Inside a sampler's beam, three flat cables, up to 9 mm wide, and a thin gas tube lie in one stack and roll in a loop behind a moving carriage. When the carriage is parked left, the loop's upper strand is about 212 mm long and sags onto the strand below. Give it something to lie on.

Datum: the middle of the beam's lower front edge, y rearwards, z up. The strand's underside should run at about z = 48, centred on y = 80.6. With the carriage parked, the strand runs from x = -179 to the loop's bend, which begins at about x = 33. The lower strand reaches up to z = 18. The carriage's rear face sweeps past at y = 75.8. Behind is the beam's rear cover, 1.52 mm aluminium sheet, inner face at y = 86.5; it is painted after assembly with your part. The cables weigh under 0.5 N. 400 a year.

The only fixed surface near the strand is the rear cover, so the shelf hangs on that. I fold an angle from 1.21 mm 5052 aluminium, the same family as the cover, so the two can be spot-welded and powder-coated together. That saves screws, whose heads would show outside or catch the cables.

The upright leg is 14 mm high, from z = 34 to 48, enough for a row of welds and still 16 mm above the lower strand. The shelf itself reaches forward to y = 76.5. That carries the middle 7 mm of the 9 mm cables flat, between the bend and the rounded front edge, and leaves 0.7 mm to the carriage, so the rear cover must be fitted straight.

It runs from x = -165 to 15, 180 mm, and stops about 18 mm before the loop begins to bend. The strand moves with the carriage, so it slides along the shelf and over its end at x = 15. Sharp cut edges would chafe the cables, so the upper edges of the front and of both ends are rounded to 0.5 mm on the flat blank, before it is folded. At the ends the rounding runs on over the bend and down the back of the upright leg, where it does no harm. Under half a newton, thickness is a matter of handling and welding, not strength.

CAD program (build123d, mm):

```python
"""Cable shelf. The upper strand of the X loop lies on it"""

from build123d import *

PANEL = 1.21
DECK = 1.52
BEAM_DEPTH = 88
CABLE_SHELF_X = (-165, 15)
CABLE_SHELF_Z = (34, 48)
CABLE_SHELF_Y = 76.5
EDGE_ROUND = 0.5
PLANES = {"X": Plane.YZ, "Y": Plane.XZ, "Z": Plane.XY}


def across(axis, span):
    """The plane from which a feature runs along the axis through span."""
    return PLANES[axis].offset(-max(span) if axis == "Y" else min(span))


def outline(points):
    """A polygon; a third number rounds that corner."""
    with BuildSketch() as sketch:
        Polygon(*[p[:2] for p in points], align=None)
        for p in points:
            if len(p) > 2 and p[2]:
                fillet(sketch.vertices().sort_by_distance((p[0], p[1], 0))[0], p[2])
    return sketch.sketch


def pad(axis, sketch, span, mode=Mode.ADD):
    plane = across(axis, span)
    extrude(plane * sketch, abs(span[1] - span[0]), dir=plane.z_dir, mode=mode)


def section(path, t, radius=None):
    """Sheet of thickness t on the left of the path, bent at each corner over the inner radius."""
    radius, points = radius or t, [Vector(*p) for p in path]
    ways = [(b - a).normalized() for a, b in zip(points, points[1:])]
    near, far = [], []
    for point, before, after in zip(points, [ways[0], *ways], [*ways, ways[-1]]):
        left = Vector(0, 0, 1).cross(before + after) * (t / (1 + before.dot(after)))
        turn = before.cross(after).Z
        radii = (0, 0) if abs(turn) < 1e-9 else (radius + t, radius) if turn > 0 else (radius, radius + t)
        near.append((point.X, point.Y, radii[0]))
        far.append((point.X + left.X, point.Y + left.Y, radii[1]))
    return outline(near + far[::-1])


def folded(axis, path, t, span, radius=None):
    pad(axis, section(path, t, radius), span)


with BuildPart() as shelf:
    (low, top), back = CABLE_SHELF_Z, BEAM_DEPTH - DECK
    folded("X", [(back, low), (back, top), (CABLE_SHELF_Y, top)], PANEL, CABLE_SHELF_X)
    # The cables slide over the front and end edges; at the ends the rounding runs on over the bend and down the back
    fillet(shelf.edges().group_by(Axis.Z)[-1].sort_by(Axis.Y)[:3], EDGE_ROUND)

result = shelf.part
```
